Output shaft of a micro servo: it turns the user's arm and a position sensor. Heights in mm from its lower tip.

- Sensor rotor, 0.2 to 2.2: D-shaped hole 1.2 across, flat 0.33 from the axis; no play allowed
- Brass bush, 3.2 to 6.15: bore 1.34; its rim must take a push on the arm after 0.15
- Idling gear, 6.2 to 8.8: bore 1.67, countersunk to 2.1 on top
- Output wheel, 9.0 to 11.6, and stop plate, 11.6 to 13.6: both must turn with the shaft, the plate in one position only
- Ball bearing, 13.7 to 15.7: bore 4.0
- Case top at 16.4; above it 3.5 of spline, 20 teeth, 4.9 across, with an M2 screw for the arm
- Stall: 0.49 N m, with 49 N sideways at the arm and 70 N at the bush
- 50,000 a year

The spline is wider than the bearing's bore, so every part must slide on from the tip. The shaft therefore steps down all the way: 4.9 spline, 4.004 journal, 3.2 hexagon, 1.65 stem, 1.32 pivot, 1.2 tip. Such a shape suits turning from bar on a sliding-head lathe, with the spline hobbed and the bearing seats ground.

The hexagon carries wheel and plate. One corner is cut back, so a plate with a matching hole fits one way only.

The stem is the weakest place. At the foot of its fillet, 70 N x 3.1 mm / 0.44 mm³ is 490 MPa before any notch effect. That calls for 42CrMo4, hardened through, and a fillet of 0.35, which the gear's countersink clears.

The shoulder between stem and pivot stands at 6.3, 0.15 above the bush, and takes the push. The tip's flat lies 0.35 from the axis, 0.02 tight in the rotor.

CAD program (FreeCAD, mm):

```python
"""Output shaft. From the top: spline, bearing journal, hexagon for stop plate and wheel, stem for the centre gear, pivot, and the sensor's tip with its flat. Heights count from the underside of the servo's case, so the tip lies at z = 14.2."""

import math

import FreeCAD as App
import Part
from FreeCAD import Vector

UPPER_SEAM = 19.4
RING_TOP = 30.6
ROOF = 0.7
LEAD_IN = 0.25
PIN_BOSS_H = 0.1
BOTTOM_FACE, CENTRE_FACE, TOP_FACE, OUTPUT_FACE = 0.6, 0.8, 1.5, 2.6
WHEEL_GAP = 0.25
END_PLAY = 0.05
BREAK = 0.1
RUN_PLAY = 0.02  # of the pivot in the bush, on the diameter
THRUST_PLAY = 0.15  # the output's float between the cover and the bush; pushed down, it still leaves the centre gear two end plays
BOTTOM_Z = UPPER_SEAM + PIN_BOSS_H + END_PLAY
CENTRE_Z = BOTTOM_Z + BOTTOM_FACE + WHEEL_GAP
TOP_Z = CENTRE_Z + CENTRE_FACE + WHEEL_GAP
OUTPUT_Z = TOP_Z + TOP_FACE + WHEEL_GAP
SPLINE_D, SPLINE_TEETH, SPLINE_TOP = 4.9, 20, 34.1  # takes the arms of the 20-tooth micro servo spline
SPLINE_ROOT_D, SPLINE_FLUTE_D, SPLINE_CHAMFER = 4.32, 0.66, 0.3
ARM_SCREW_D, ARM_SINK_D = 2.0, 2.6  # M2
ARM_THREAD_L, ARM_CORE_D, ARM_CORE_L = 4.0, 1.6, 4.8
BEARING_BORE = 4.0
BEARING_W = 2.0
JOURNAL_D = BEARING_BORE + 0.004  # k5; more would overstretch so thin a ring
BEARING_Z = RING_TOP - ROOF - BEARING_W
HEX_AF = 3.2
HEX_LEAD_IN = 0.4
HEX_D, HEX_CORNER_R, HEX_KEY = 3.45, 0.4, 1.55  # the shaft's corners clear the rounded ones of the holes; one is cut back, so the stop plate fits one way only
STOP_T = 2.0
STOP_Z = OUTPUT_Z + OUTPUT_FACE
HEX_TOP = STOP_Z + STOP_T
BUSH_BODY_L = 2.0
BUSH_BORE = 1.34
BUSH_Z = UPPER_SEAM - BUSH_BODY_L
BUSH_L = CENTRE_Z - END_PLAY - BUSH_Z
STEM_D = 1.65
STEM_FILLET = 0.35
PIVOT_D, PIVOT_L, PIVOT_FILLET = BUSH_BORE - RUN_PLAY, 1.3, 0.05  # the pivot runs in the bush's nose, on which its shoulder takes the thrust
THRUST_Z = BUSH_Z + BUSH_L + THRUST_PLAY
TIP_D, TIP_Z, POINT_D, POINT_L = 1.2, 14.2, 0.6, 0.6  # the tip turns the sensor
FLAT_X = 0.35
FLAT_L = 2.5


def hexagon():
    """The length that carries wheel and stop plate, with round corners; the one toward +x is cut back as a key."""
    height = HEX_TOP - OUTPUT_Z
    radius = HEX_AF / 2 / math.cos(math.radians(30))
    corners = [Vector(radius * math.cos(math.radians(60 * i)), radius * math.sin(math.radians(60 * i)), OUTPUT_Z) for i in range(6)]
    prism = Part.Face(Part.makePolygon(corners + corners[:1])).extrude(Vector(0, 0, height))
    prism = prism.makeFillet(HEX_CORNER_R, [e for e in prism.Edges if e.BoundBox.ZLength > height / 2])
    return prism.cut(Part.makeBox(HEX_AF, HEX_AF, height, Vector(HEX_KEY, -HEX_AF / 2, OUTPUT_Z)))


def line(*points):
    """Edges through points (x, z) of the shaft's profile."""
    return Part.makePolygon([Vector(x, 0, z) for x, z in points]).Edges


def shoulder_fillet(x, z, r):
    """Arc in the corner (x, z) between a neck and the shoulder above it."""
    k = r * (1 - math.sqrt(0.5))
    return Part.Arc(Vector(x, 0, z - r), Vector(x + k, 0, z - k), Vector(x + r, 0, z)).toShape()


head_z, pivot_z = BEARING_Z + BEARING_W, THRUST_Z - PIVOT_L
tip, pivot, stem, spline = TIP_D / 2, PIVOT_D / 2, STEM_D / 2, SPLINE_D / 2

section = line((0, SPLINE_TOP), (0, TIP_Z), (POINT_D / 2, TIP_Z), (tip, TIP_Z + POINT_L), (tip, pivot_z - LEAD_IN), (pivot, pivot_z), (pivot, THRUST_Z - PIVOT_FILLET))
section.append(shoulder_fillet(pivot, THRUST_Z, PIVOT_FILLET))
section += line((pivot + PIVOT_FILLET, THRUST_Z), (stem, THRUST_Z), (stem, OUTPUT_Z - STEM_FILLET))
section.append(shoulder_fillet(stem, OUTPUT_Z, STEM_FILLET))
section += line((stem + STEM_FILLET, OUTPUT_Z), (HEX_AF / 2 - BREAK, OUTPUT_Z), (HEX_D / 2, OUTPUT_Z + HEX_LEAD_IN), (HEX_D / 2, HEX_TOP), (BEARING_BORE / 2 - BREAK, HEX_TOP), (JOURNAL_D / 2, BEARING_Z),
                (JOURNAL_D / 2, head_z), (spline, head_z), (spline, SPLINE_TOP - SPLINE_CHAMFER), (spline - SPLINE_CHAMFER, SPLINE_TOP), (0, SPLINE_TOP))
shaft = Part.Face(Part.Wire(section)).revolve(Vector(0, 0, 0), Vector(0, 0, 1), 360)

# spline
flute_r = (SPLINE_ROOT_D + SPLINE_FLUTE_D) / 2
for i in range(SPLINE_TEETH):
    a = 2 * math.pi * i / SPLINE_TEETH
    shaft = shaft.cut(Part.makeCylinder(SPLINE_FLUTE_D / 2, SPLINE_TOP - head_z, Vector(flute_r * math.cos(a), flute_r * math.sin(a), head_z)))

# hexagon
shaft = shaft.cut(Part.makeCylinder(BEARING_BORE, HEX_TOP - OUTPUT_Z, Vector(0, 0, OUTPUT_Z)).cut(hexagon()))

# flat for the sensor
shaft = shaft.cut(Part.makeBox(TIP_D, TIP_D, FLAT_L, Vector(FLAT_X, -TIP_D / 2, TIP_Z)))

# countersunk thread and core hole for the arm's screw
shaft = shaft.cut(Part.makeCylinder(ARM_SCREW_D / 2, ARM_THREAD_L, Vector(0, 0, SPLINE_TOP - ARM_THREAD_L)))
shaft = shaft.cut(Part.makeCone(0, ARM_SINK_D / 2, ARM_SINK_D / 2, Vector(0, 0, SPLINE_TOP - ARM_SINK_D / 2)))
shaft = shaft.cut(Part.makeCylinder(ARM_CORE_D / 2, ARM_CORE_L, Vector(0, 0, SPLINE_TOP - ARM_CORE_L)))

result = shaft.removeSplitter()
Part.show(result)
```
